- This cover closes a small servo from below and takes heat from its power transistors. Heights z are measured from the case-screw heads, x and y from the body centre.
- Case above: 40 x 20 mm outside, its corners cut by 2 mm at the -x end and rounded to 4.5 mm at the +x end; joint face at z 6.2; opening 36.8 x 17.5 mm, its corners cut by 5.3 mm at 45 degrees and rounded to 3.2 mm, with a rebate 0.45 mm wide and 0.8 mm high for a 0.6 mm seal ring round its mouth.
- Four M2 cap screws at x ±17.3, y ±7.3; heads 3.8 mm across, from z 0 to 2.
- Circuit board, 34.6 x 15.3 mm, its outline 1.1 mm inside the opening's all round, underside at z 3.4; transistors reach down to z 2.36, soldered pins to z 2.9, a screw head to z 2.1.
- Silicone heat pad, 22 x 12 x 0.8 mm, centred under the transistors.
- The lead's flange begins at z 7.4, just inside the end wall at +x.
- The motor stands upright at x -9.2, y 0; its rear cap, 15.6 mm across, reaches down to z 4.7, and above z 7.8 the motor is 17 mm across.
- Wet outdoor use with immersion, -10 to 60 C.
- 5,000 a year.

Heat has to pass through this piece and water must not, so I mill it from 6061-T6 and anodise it.

The floor is 0.8 mm thick, with its upper face at z 1.8. That leaves 0.56 mm under the transistors for the 0.8 mm pad, which is squeezed against both.

The tray is 35.4 x 16.1 mm round the board, 0.4 mm clear on each side. The motor's cap has 0.25 mm a side across the width. Below z 3.2 it steps in by 0.7 mm a side, which leaves metal round the screw seats. The heads bear at z 2, on 4.2 mm of aluminium.

A lip enters the case with 0.02 mm of play a side and backs the seal ring. It is 1.15 mm high and ends at z 7.35, just under the lead's flange. The screw holes stand outside the lip, and so outside the seal.

The model, in CadQuery:

```python
"""Bottom cover."""

import cadquery as cq

LENGTH, WIDTH = 40, 20
CORNER_FLAT = 2
CABLE_END_R = 4.5
BASE_Z = 1
SEAT_Z = 2
LOWER_SEAM_Z = 6.2
BASE_CHAMFER = 0.8
SCREW_PITCH = (34.6, 14.6)
SCREW_CLEAR_D = 2.2
SEAT_R = 2.1
SMALL_LEAD_IN = 0.15
ROOM_L, ROOM_W, ROOM_CORNER, ROOM_R = 36.8, 17.5, 5.3, 3.2
LIP_PLAY = 0.02
LIP_INSIDE = 0.7
LOWER_LIP_H = 1.15
FLOOR_Z, TRAY_LEDGE, TRAY_LEDGE_Z = 1.8, 1.4, 3.2


def level(z):
    return cq.Workplane("XY", origin=(0, 0, z))


def case_block(z, height):
    """The outline shared with the case above: flats at the -x end, round at the +x end."""
    return (
        level(z)
        .rect(LENGTH, WIDTH)
        .extrude(height)
        .edges("|Z and >X")
        .fillet(CABLE_END_R)
        .edges("|Z and <X")
        .chamfer(CORNER_FLAT)
    )


def room_block(z, height, grow=0):
    """The outline of the case's opening, offset by grow; its cut corners leave metal for the screws."""
    return (
        level(z)
        .rect(ROOM_L + 2 * grow, ROOM_W + 2 * grow)
        .extrude(height)
        .edges("|Z")
        .chamfer(ROOM_CORNER + grow * (2 - 2 ** 0.5))
        .edges("|Z")
        .fillet(ROOM_R + grow)
    )


def seats():
    """The four corner recesses for the screw heads."""
    return (
        level(BASE_Z)
        .rarray(LENGTH + 2, WIDTH + 2, 2, 2)
        .rect(LENGTH + 2 - SCREW_PITCH[0] + 2 * SEAT_R, WIDTH + 2 - SCREW_PITCH[1] + 2 * SEAT_R)
        .extrude(SEAT_Z - BASE_Z)
        .edges("|Z")
        .fillet(SEAT_R)
    )


cover = case_block(BASE_Z, LOWER_SEAM_Z - BASE_Z).faces("<Z").edges().chamfer(BASE_CHAMFER)
lip = room_block(LOWER_SEAM_Z, LOWER_LIP_H, -LIP_PLAY).faces(">Z").edges().chamfer(SMALL_LEAD_IN)
cover = cover.union(lip)

# tray, stepped in below the board to leave metal round the screw seats
cover = cover.cut(room_block(TRAY_LEDGE_Z, LOWER_SEAM_Z + LOWER_LIP_H - TRAY_LEDGE_Z, -LIP_INSIDE))
cover = cover.cut(room_block(FLOOR_Z, TRAY_LEDGE_Z - FLOOR_Z, -TRAY_LEDGE))

cover = cover.cut(seats())
screw_holes = (
    level(SEAT_Z)
    .rarray(*SCREW_PITCH, 2, 2)
    .circle(SCREW_CLEAR_D / 2)
    .extrude(LOWER_SEAM_Z - SEAT_Z)
)
cover = cover.cut(screw_holes)

result = cover
```
